Design a support that holds a camera above the battery in a model speedboat, so that the battery can be changed without touching the camera.

The boat's tub is formed ABS with a flat floor, the datum for height. Measured from the centreline, troughs in the floor reach out to 54 mm on each side, and the tub's walls stand at 77 mm. The battery is 135 mm wide across the boat, 46 mm long and 22 mm high. It slides in from ahead, must sit clear of the troughs, is pressed from above by 2 mm foam pads, and is belted in by a 12 mm strap round pack and support.

The camera's adhesive shoe needs a flat of 44 × 36 mm on the centreline. Camera and mount weigh 0.175 kg; allow 5 g for slamming, about 9 N. Everything may get wet. Keep the camera low. We make 50 a year.

A bridge leaves the way in from ahead open, so the pack slides out while the camera stays put. I rout it from 3 mm ABS sheet, file the notches' corners square and bend it hot over 3 mm radii. A laser would melt the edges and give off hydrogen cyanide. ABS also bonds to the tub with solvent cement, so no screws pierce the floor.

The bridge is 150 mm wide, inside the tub's walls, and leaves 144 mm between its legs for the 135 mm pack. The legs turn inward as feet that end 57 mm from the centreline, clear of the troughs. The pack rests on them, and its weight helps to hold them down.

Inside height is 23.4 mm: the 22 mm pack plus 1.4 mm, which squeezes the 2 mm pads by 0.6 mm. The top is thus only 29.4 mm above the floor.

At 48 mm long it takes the camera's shoe. Notches 1 mm deep and 12.5 mm high in the legs' edges keep the strap from riding up.

As a simple beam, 9 N × 144 / 4 on 72 mm³ gives 4.5 MPa, low for ABS.

The part in FreeCAD (millimetres):

```python
"""Cross plate. Bent hot; the underside of its top lies on z = 0, and the tub's floor, under its feet, at z = -26.4."""

import FreeCAD as App
import Part
from FreeCAD import Vector

SIDES = (1, -1)
FLOOR_Z = 73
PAD_T = 2
PLATE_X, PLATE_L, PLATE_W, PLATE_T = 210.5, 48, 150, 3  # a bridge on the tub's floor; the pack slides in under it from ahead
PLATE_BEND_R = 3
PLATE_FOOT_Y = 57
PAD_SQUEEZE = 0.6
BATTERY, BATTERY_AT = (46, 135, 22), (PLATE_X, 0, FLOOR_Z + PLATE_T)  # under the cross plate
PLATE_Z = BATTERY_AT[2] + BATTERY[2] + PAD_T - PAD_SQUEEZE
STRAP_W = 12
STRAP_Z = 89
STRAP_PLAY = 0.5


def centred_box(length, width, height, x, y, z):
    corner = Vector(x - length / 2, y - width / 2, z - height / 2)
    return Part.makeBox(length, width, height, corner)


def round_along_x(box, radius):
    edges = [e for e in box.Edges if e.BoundBox.XLength > PLATE_L / 2]
    return box.makeFillet(radius, edges)


inside = PLATE_Z - FLOOR_Z - PLATE_T
outer = centred_box(PLATE_L, PLATE_W, inside + 2 * PLATE_T, 0, 0, -inside / 2)
inner = centred_box(PLATE_L, PLATE_W - 2 * PLATE_T, inside, 0, 0, -inside / 2)
plate = round_along_x(outer, PLATE_BEND_R + PLATE_T).cut(round_along_x(inner, PLATE_BEND_R))
plate = plate.cut(centred_box(PLATE_L + 2, 2 * PLATE_FOOT_Y, inside, 0, 0, -inside))
for side in SIDES:
    x = side * (BATTERY[0] + PLATE_T) / 2
    plate = plate.cut(centred_box(PLATE_T, PLATE_W + 2, STRAP_W + STRAP_PLAY, x, 0, STRAP_Z - PLATE_Z))

result = plate.removeSplitter()
Part.show(result)
```
